Feet and loose wrapping must be kept off the front wheels of a driverless pallet truck, from above and from behind. Measured from the wheel's centre, which is 105 mm above the floor, the tyre has a radius of 105 mm. It is 70 mm wide and runs 3 mm outside a 20 mm steel side plate. The plate's front corner is an arc of 105 mm radius about a point 27 mm behind the wheel's centre and 21 mm above it. A rubber contact edge begins 119 mm behind the centre, and pallets stop 122 mm ahead of it. Someone may step on the guard with 1 kN. The truck has two, so 400 are made a year.

A strip of 6 mm S235, cut by laser, rolled and welded by one edge to the side plate, needs no tool of its own.

Its inside radius is 112 mm, which leaves 7 mm round the tyre. The outside is then 118 mm, just clear of the contact edge at 119. It is 73 mm wide, so it ends flush with the tyre's outer face.

From the rear it starts 62 mm above the floor, rises straight to axle height, then follows the wheel through 148 degrees and ends in a short straight. The front end lies 104 mm ahead of the centre, so it never stands out past the tyre toward a pallet.

Where the weld runs on for 75 mm both ways, 150 mm of strip share 1 kN at the free edge, and the root sees 73,000 / 900 = 81 MPa. That is well under the 235 at which it would yield.

The front end needs more of the side plate than the 105 mm arc gives. That arc backs the strip only to 33 mm ahead of the wheel's centre, so the last 71 mm would have nothing to be welded to. A foot on the tip would bend the strip there with 71,000 / 438 = 162 MPa, and twist it too, with the peak at the weld's end, so no sure margin would be left. The side plate's designer is therefore asked to cut it fuller, before any guard is welded on: its edge 126 mm from the wheel's centre, but no more than 110 mm ahead of it, down to 50 mm above axle height. That leaves nearly 6 mm of plate for the weld in front of the strip's end, and 12 mm to a pallet. The weld then runs on to the front end. At the tip it runs on to one side only, so 75 mm of strip share the 1 kN and the root sees 73,000 / 450 = 162 MPa. That is twice as much as further back, but still under 235, and no overhang is left to twist.

The model, in build123d:

```python
"""Fender. The origin lies on the wheel's axis; x points to the rear and y up."""

import math
from build123d import *

SIDE_Y = 475
WHEEL_D = 210
WHEEL_W = 70
WHEEL_Y = 478
AXLE_Z = WHEEL_D / 2
FENDER_R, FENDER_T = 112, 6


def unit(a, b):
    return (Vector(*b[:2]) - Vector(*a[:2])).normalized()


def polar(r, angle, centre=(0, 0)):
    return centre[0] + r * math.cos(math.radians(angle)), centre[1] + r * math.sin(math.radians(angle))


def outline(corners, closed=True):
    """A wire through corners (x, y) or (x, y, radius)."""
    stops, edges = [], []
    for k, c in enumerate(corners):
        p, r = Vector(*c[:2]), c[2] if len(c) > 2 else 0
        if r and (closed or 0 < k < len(corners) - 1):
            u, v = unit(c, corners[k - 1]), unit(c, corners[(k + 1) % len(corners)])
            half = math.acos(u.dot(v)) / 2
            stops.append((p + u * (r / math.tan(half)), p + (u + v).normalized() * (r / math.sin(half) - r), p + v * (r / math.tan(half))))
        else:
            stops.append((p,))
    for k, stop in enumerate(stops):
        following = stops[(k + 1) % len(stops)][0]
        if len(stop) == 3:
            edges.append(Edge.make_three_point_arc(*stop))
        if (closed or k < len(stops) - 1) and (stop[-1] - following).length > 1e-6:
            edges.append(Edge.make_line(stop[-1], following))
    return Wire(edges)


def region(corners):
    face = Face(outline(corners))
    return face if face.normal_at().Z > 0 else -face


def shifted(corners, by, closed=True):
    """The same corners with every side moved to its right: outward, if they run anticlockwise."""
    out = []
    for k, c in enumerate(corners):
        u = unit(corners[k - 1], c) if closed or k else unit(c, corners[1])
        v = unit(c, corners[(k + 1) % len(corners)]) if closed or k < len(corners) - 1 else u
        p = Vector(*c[:2]) + Vector(u.Y + v.Y, -u.X - v.X) * (by / (1 + u.dot(v)))
        out.append((p.X, p.Y, max(c[2] + math.copysign(1, u.cross(v).Z) * by, 0) if len(c) > 2 and c[2] else 0))
    return out


def strip(corners, t):
    """The section of bent sheet that lies to the left of an open run of corners."""
    return region([(*corners[0][:2], 0), *corners[1:-1], (*corners[-1][:2], 0), *shifted(corners, -t, closed=False)[::-1]])


r, lip = FENDER_R + FENDER_T, 148
path = [(r, 62 - AXLE_Z), (*polar(r / math.cos(math.radians(lip / 2)), lip / 2), r), polar(r / math.cos(math.radians(4)), lip + 4)]
with BuildPart() as fender:
    extrude(strip(path, FENDER_T), WHEEL_Y + WHEEL_W - SIDE_Y)

result = fender.part
```
